On top of a valve housing of UV-stabilised, glass-filled polypropylene, this part ends the hand lever's 180° travel and covers the ribbed turret below, outdoors, at 6,000 a year. Heights are from the housing's horizontal axis: the barrel is 124 mm across, with a 22 mm bolt sleeve along each upper side, centred 49 mm up and 49 mm out; the turret is 54.6 mm in diameter and ends at 81.5 mm, with four 3 mm ribs between its ring (48.2 mm inside) and a 30 mm stem boss that rises to 85 mm. The lever's hub, 58.6 mm inside with a 33 mm central boss, starts at 86 mm; inside it two ribs, their outer faces 90° apart, reach down to 90 mm and strike with up to 30 N·m, and our moulded sections end at about 6.5 mm.

The part has to join the housing for good and carry 30 N·m into it, so I mould it in the same glass-filled polypropylene and weld it on ultrasonically. Its recess is 53.8 mm across, 0.8 mm tight on the turret's diameter, over a depth of 2.5 mm. That shear joint has π × 54.6 × 2.5 = 429 mm², so the torque alone puts about 2.6 MPa on it. It is 0.4 mm tight a side, because a shear joint this wide wants 0.4 to 0.5 mm; at 0.15 mm, moulding tolerances could leave it hardly welded. Four keys drop between the turret's ribs, set the angle and back up the weld.

The rest is a 75 mm square shell with a 3 mm wall. Its foot follows the barrel with 0.1 mm of gap on the two walls that cross it; the two that run along it end flat at 52 mm, clear of the bolt sleeves, 0.4 mm off the barrel at their inner edge and 2.1 mm at their outer. A 60 mm round pad on top carries the stop. With the lever's ribs 90° apart, a stop 90° wide leaves 180° of travel. It is a hollow box with 3.8 mm walls, 10 mm high, between radii of 17 and 28.7 mm. The blow is 30 / 0.0229 = 1.3 kN, so both struck faces run into the pad with 5 mm fillets, which end just where the lever's ribs begin.

CAD program (OpenSCAD, mm):

```openscad
// Tower.

$fn = 96;
EPS = 0.01;

DRAFT = 0.6;
SLOPE = tan(DRAFT);
PLAY = 0.2;
BARREL_R = 62;
SQUARE = 126;
TURRET_R = 27.3;
TURRET_RIB = 3;
STEM_BOSS_R = 15;
TOWER = 75;
TOWER_R = 9;
TOWER_FOOT = 52;
TOWER_TOP = 82;
TOWER_EDGE_R = 3.5;
TOWER_WALL = 3;
PAD_R = 30;
PAD_TOP = 85;
TURRET_TOP = PAD_TOP - TOWER_WALL - 0.5;
SHEAR = 0.8;  // the weld's shear joint, so much tight on the turret's diameter
SHEAR_DEPTH = 2.5;
WELD_RIM = TURRET_TOP - SHEAR_DEPTH - 1;  // lower edge of the joint's lead-in
KEY_RADII = [20, 23.5];
KEY_HEIGHT = 6;
STOP_RADII = [17, 28.7];
STOP_ANGLE = 90;
STOP_HEIGHT = 10;
STOP_WALL = 3.8;
STOP_FILLET = 5;
TRAVEL = 180;

// A drafted round post or core pin, placed by its narrow end: up=1 grows up, -1 down.
module post(radius, length, z, up = 1) {
    translate([0, 0, z])
        mirror([0, 0, up < 0 ? 1 : 0])
            cylinder(h = length, r1 = radius, r2 = radius + SLOPE * length);
}

// A piece of a ring, even about +x, with its flat sides set in; hangs from top and narrows downwards.
module sector(inner, outer, angle, inset, top, height) {
    lean = SLOPE * height;
    half = angle / 2;
    tip = inset / sin(half);
    reach = 2 * outer;
    side = (reach - tip) * tan(half);

    translate([0, 0, top])
        rotate([180, 0, 0])
            intersection() {
                rotate_extrude()
                    polygon([[inner, 0], [outer, 0], [outer - lean, height], [inner + lean, height]]);
                // scaled towards the middle of its far side, so that both flanks lean by the draft
                translate([reach, 0, 0])
                    linear_extrude(height = height, scale = 1 - lean / ((reach - tip) * sin(half)))
                        polygon([[tip - reach, 0], [0, -side], [0, side]]);
            }
}

// The tower's square block as a solid, without the pad; with an inset, the room inside it.
// It can reach further down, below the foot.
module tower_block(inset = 0, below = 0) {
    corner = TOWER / 2 - TOWER_R;
    radius = TOWER_R - inset;
    height = TOWER_TOP - TOWER_FOOT - inset;
    edge_r = max(TOWER_EDGE_R - inset, 1.5);

    translate([0, 0, TOWER_FOOT])
        hull()
            for (x = [-corner, corner], y = [-corner, corner])
                translate([x, y, 0])
                    rotate_extrude()
                        hull() {
                            polygon([[0, -below], [radius + SLOPE * below, -below], [0, height]]);
                            translate([radius - SLOPE * (height - edge_r) - edge_r / cos(DRAFT), height - edge_r])
                                circle(r = edge_r);
                        }
}

// Fillet between the floor and a drafted wall that rises from the origin, as points from the floor up.
function foot_fillet(r, steps = 24) = [
    for (i = [0:steps])
        let (a = 270 - i * (90 - DRAFT) / steps)
            [r / cos(DRAFT) - SLOPE * r + r * cos(a), r + r * sin(a)]
];

// Box-shaped, even about +x; both faces that the lever meets run out in a wide fillet.
module lever_stop() {
    inner = STOP_RADII[0];
    outer = STOP_RADII[1];
    lean = SLOPE * STOP_HEIGHT;
    foot = foot_fillet(0.8);
    room_top = STOP_HEIGHT + EPS;
    rim = STOP_WALL - lean;  // how far the pocket's open top is set in from the outline of the stop's foot

    difference() {
        rotate_extrude()
            polygon(concat(
                [[inner - 1, -1], [outer + 1, -1], [outer + 1, 0]],
                [for (p = foot) [outer + p[0], p[1]]],
                [[outer - lean, STOP_HEIGHT], [inner + lean, STOP_HEIGHT]],
                [for (i = [len(foot) - 1:-1:0]) [inner - foot[i][0], foot[i][1]]],
                [[inner - 1, 0]]
            ));

        // room for the lever on both sides
        for (side = [0, 1])
            mirror([0, side, 0])
                rotate([0, 0, STOP_ANGLE / 2])
                    rotate([90, 0, 90])
                        linear_extrude(height = 2 * PAD_R, center = true)
                            polygon(concat(
                                foot_fillet(STOP_FILLET),
                                [[-SLOPE * room_top, room_top], [PAD_R, room_top], [PAD_R, 0]]
                            ));

        // pocket
        sector(inner + rim, outer - rim, STOP_ANGLE, rim, STOP_HEIGHT + EPS, STOP_HEIGHT + EPS);
    }
}

// the turret's recess, with the weld's shear joint and its lead-in
module recess() {
    shear_r = TURRET_R - SHEAR / 2;
    shear_end = TURRET_TOP - SHEAR_DEPTH;
    lead_r = TURRET_R + PLAY / 2;

    rotate_extrude()
        polygon([
            [0, TURRET_TOP], [shear_r, TURRET_TOP], [shear_r + 0.02, shear_end], [lead_r, shear_end - SHEAR],
            [lead_r + 0.02, WELD_RIM], [lead_r + 0.02, WELD_RIM - EPS], [0, WELD_RIM - EPS]
        ]);
}

module barrel() {
    rotate([0, 90, 0])
        cylinder(h = SQUARE, r = BARREL_R + PLAY / 2, center = true, $fn = 360);
}

module tower() {
    // hollow; the turret enters a recess under the pad, and the foot is cut to the barrel where the two would meet
    difference() {
        union() {
            difference() {
                union() {
                    tower_block();
                    post(PAD_R, PAD_TOP - TOWER_TOP + EPS, PAD_TOP, up = -1);
                }
                tower_block(TOWER_WALL, below = 1);
            }
            post(PAD_R, TURRET_TOP - WELD_RIM, WELD_RIM);
        }
        recess();
        post(STEM_BOSS_R + PLAY, PAD_TOP - TURRET_TOP + 2 * EPS, TURRET_TOP - EPS);
        barrel();
    }

    // four keys between the turret's ribs set the stop's angle and back up the weld
    for (angle = [0, 90, 180, 270])
        rotate([0, 0, angle])
            sector(KEY_RADII[0], KEY_RADII[1], 90, TURRET_RIB / 2 + PLAY, TURRET_TOP + EPS, KEY_HEIGHT + EPS);

    translate([0, 0, PAD_TOP])
        rotate([0, 0, -TRAVEL / 2])
            lever_stop();
}

tower();
```
